- Joins two forks at right angles in a walking robot's leg: one pair of arms above and below, one pair left and right.
- Datum: the plate's centre, with x along the leg; mm.
- Four arms, 3 thick, with inner faces 17 from the centre. Each has a neck 9.8 wide between slots of 4.1 that straddle this part, and an M2 × 10 countersunk screw pointing to the centre.
- Servo boxes swing on both sides, as close as 3.9 to the middle plane.
- Two servo leads must pass through, each with its plug of 7.62 × 2.54 already fitted, and flex there in use.
- Torque from one fork to the other: up to 0.44 N·m.
- Without power the robot, 1.25 kg loaded, rests on six of these.
- 300 a year; indoor use.

The arms' slots ask for a 4 mm plate, and the boxes then still clear it by 1.9 mm on each side. A disc 42 mm across gives all four arms the same seat and reaches just past their outer faces, so the robot sits on its edge and not on screw heads.

Each notch is 10 mm wide, with its floor 17 mm from the centre and relieved corners, so that the arm's neck goes right down. A nut pocket lies 4 mm behind each floor.

Between the screws I set four windows on the diagonals, 9.6 × 4.4 mm. A plug passes with about 1 mm all round, so leads need not be cut or crimped again. Their edges are chamfered 0.3 mm, because the leads move against them.

Printed flat in PETG, the disc has its layers along all four screws.

The model, in CadQuery:

```python
"""Yoke cross plate. Stands in the YZ plane: the hip's arms sit in its notches on z, the thigh's in those on y. A servo's plug passes any of its windows."""

import cadquery as cq

WALL = 4
EDGE = 0.5
FIT = 0.2
RELIEF_D = 1
M2_CLEAR = 2.2
POCKET_W = 4.1
POCKET_H = 2
NUT_IN = 4
BOLT_DEPTH = 7.6  # blind screw holes in a plate's edge
ARM_Z = 17
LEAD_IN = 0.3
ARM_NECK = 9.8
CROSS_D = 42
CROSS_SLOT = (9.6, 4.4)
CROSS_SLOT_AT = 10.8


def relieved(length, width):
    """A rectangular opening whose corners are relieved, so that a square piece seats in it."""
    plane = cq.Workplane("YZ", origin=(-WALL, 0, 0))
    corners = plane.rect(length, width, forConstruction=True).vertices().circle(RELIEF_D / 2).extrude(2 * WALL)
    return plane.rect(length, width).extrude(2 * WALL).union(corners)


def edge_bolt(nut_in=NUT_IN):
    """What a screw takes out of a plate's edge: its hole from z = 0 down, and the nut's pocket through the plate along x."""
    pocket = cq.Workplane("XY").box(2 * WALL, POCKET_W, POCKET_H).translate((0, 0, -nut_in))
    return cq.Workplane("XY").circle(M2_CLEAR / 2).extrude(-BOLT_DEPTH).union(pocket)


windows = (
    cq.Workplane("YZ", origin=(-WALL, 0, 0))
    .polarArray(CROSS_SLOT_AT, 45, 360, 4)
    .rect(*CROSS_SLOT)
    .extrude(2 * WALL)
    .edges("|X")
    .fillet(EDGE)
)

cross = cq.Workplane("YZ", origin=(-WALL / 2, 0, 0)).circle(CROSS_D / 2).extrude(WALL).cut(windows)
rims = [e for f in cross.faces("|X").vals() for w in f.innerWires() for e in w.Edges()]
cross = cross.newObject(rims).chamfer(LEAD_IN)  # spares the leads

notch = relieved(2 * WALL, ARM_NECK + FIT).translate((0, ARM_Z + WALL, 0))
bolt = edge_bolt().translate((0, 0, ARM_Z))
for turn in (0, 90, 180, 270):
    cross = cross.cut(notch.rotate((0, 0, 0), (1, 0, 0), turn))
    cross = cross.cut(bolt.rotate((0, 0, 0), (1, 0, 0), turn))

result = cross
```
